Mounting foot at the tip of a lift carriage, one under each side frame; 24 a year.

- Datum: the foot's centre, with y toward the mast.
- Two tube legs of 60 x 120 mm come down on it, long side along y, centred at y = -75 and y = +75. They are joined permanently.
- Below it a removable steel tool plate is drawn up by four M16 screws from above, with 30 mm washers, at x = ±57, y = ±100.
- A 10 mm dowel, 24 mm long, locates the tool plate at (0, -75) and must stand at least 9 mm out below.
- The two feet of a carriage, 460 mm apart, must lie in one plane.
- Load: half of a 300 kg payload; allow 5 kN downward when the lift runs onto its end buffers.

Load hardly matters here: 5 kN over four M16 screws is 1.3 kN each. What matters is that two feet on a welded frame end up in one plane. So the flange is laser-cut from S355 and welded on first, and its underside is ground on the finished carriage. It ends up 14.5 mm thick, from which the 24 mm dowel stands out by 9.5 mm.

The outline is 170 x 290 mm. Lengthwise the legs end at y = ±135, which leaves 10 mm for the weld. Across, the washers' inner edges stay 12 mm off the legs, so weld and key both have room.

The screw holes are 17.5 mm. Only the dowel hole is reamed, after welding, when the heat can no longer move it. Four spare holes of 14 mm sit near the corners.

The part in build123d (millimetres):

```python
"""Tool flange. Its top face is the ground one, which looks down in the product."""

from build123d import *

TUBE_H = 120
TIP_Y = -1245
TOOL_Y = -1110
FLANGE_W, FLANGE_D, FLANGE_T = 170, 290, 14.5
FLANGE_AT = [(x, y) for x in (-57, 57) for y in (-100, 100)]
SPARE_HOLE, SPARE_AT = 14, [(x, y) for x in (-62, 62) for y in (-127, 127)]
LEG_Y = TIP_Y + TUBE_H / 2
DOWEL_D = 10
DOWEL_Y = LEG_Y - TOOL_Y
CLEAR = {5: 5.5, 6: 6.6, 8: 9, 10: 11, 12: 13.5, 14: 15.5, 16: 17.5, 20: 21, 24: 26}
CUT = Mode.SUBTRACT


def holes(d, places):
    """Round holes in the open sketch."""
    with Locations(*places):
        Circle(d / 2, mode=CUT)


with BuildPart() as p:
    with BuildSketch():
        RectangleRounded(FLANGE_W, FLANGE_D, 3)
        holes(CLEAR[16], FLANGE_AT)
        holes(SPARE_HOLE, SPARE_AT)
        holes(DOWEL_D, [(0, DOWEL_Y)])
    extrude(amount=FLANGE_T)

result = p.part
```
